Two of these carry the folding hinge of a drone's arm and also serve as its brake. They go into a 7 mm bore through a 22 mm wide aluminium socket, one from each side, and turn on a hardened steel pin of 4.96 mm. The anodised cheeks of the fork stand 24 mm apart, and springs squeeze them together with 1,300 N. At a friction of 0.2 the pair must resist folding with at least 2 N m over 75 degrees. In flight each bush also takes about 700 N across the pin. Spray and dust reach the hinge, and 3,600 bushes are needed a year.

The brake and the bearing want the same thing here, a metal that rubs on hard surfaces without seizing, so I turn the bush from phosphor bronze and ream it to 5 mm.

The flange is 1 mm thick and fills the gap between socket and cheek. At 11 mm across, its mean friction radius is 4.2 mm, and two flanges give 2 x 1,300 x 0.2 x 0.0042 = 2.2 N m. They run dry, since grease would take that away. The squeeze is 17 MPa on the flange.

The sleeve is 10 mm long, so two of them leave 2 mm free in the middle and can't meet before their flanges seat. Across the pin, 700 N on 5 x 10 mm is 14 MPa. The outside is 7.02 mm for a light press, with a taper at the end to start it straight.

CAD program (build123d, mm):

```python
"""Pivot bush."""

from build123d import *

PIVOT_D = 5
PIVOT_BUSH_D, PIVOT_BUSH_L, PIVOT_BUSH_FLANGE, PIVOT_PRESS = 7, 10, (11, 1), 0.02  # a flanged bronze bush in each end of one reamed bore


def outline(corners):
    """A flat shape from corners (x, y) or (x, y, radius)."""
    with BuildSketch() as shape:
        Polygon(*[corner[:2] for corner in corners], align=None)
        for x, y, *radius in corners:
            if radius:
                fillet(shape.vertices().sort_by_distance((x, y, 0))[0], radius[0])
    return shape.sketch


def steps(*rings):
    """Half the section of a turned piece, from corners (diameter, z)."""
    return outline([(d / 2, z) for d, z in rings])


PIVOT_BUSH_PROFILE = [(PIVOT_BUSH_D - 0.6, -PIVOT_BUSH_L), (PIVOT_BUSH_D + PIVOT_PRESS, 0.5 - PIVOT_BUSH_L), (PIVOT_BUSH_D + PIVOT_PRESS, 0), (PIVOT_BUSH_FLANGE[0], 0), PIVOT_BUSH_FLANGE]

with BuildPart() as bush:  # its flange runs dry, and retaining compound seals its seat
    with BuildSketch(Plane.XZ):
        add(steps((PIVOT_D, -PIVOT_BUSH_L), *PIVOT_BUSH_PROFILE, (PIVOT_D, PIVOT_BUSH_FLANGE[1])))
    revolve()

result = bush.part
```
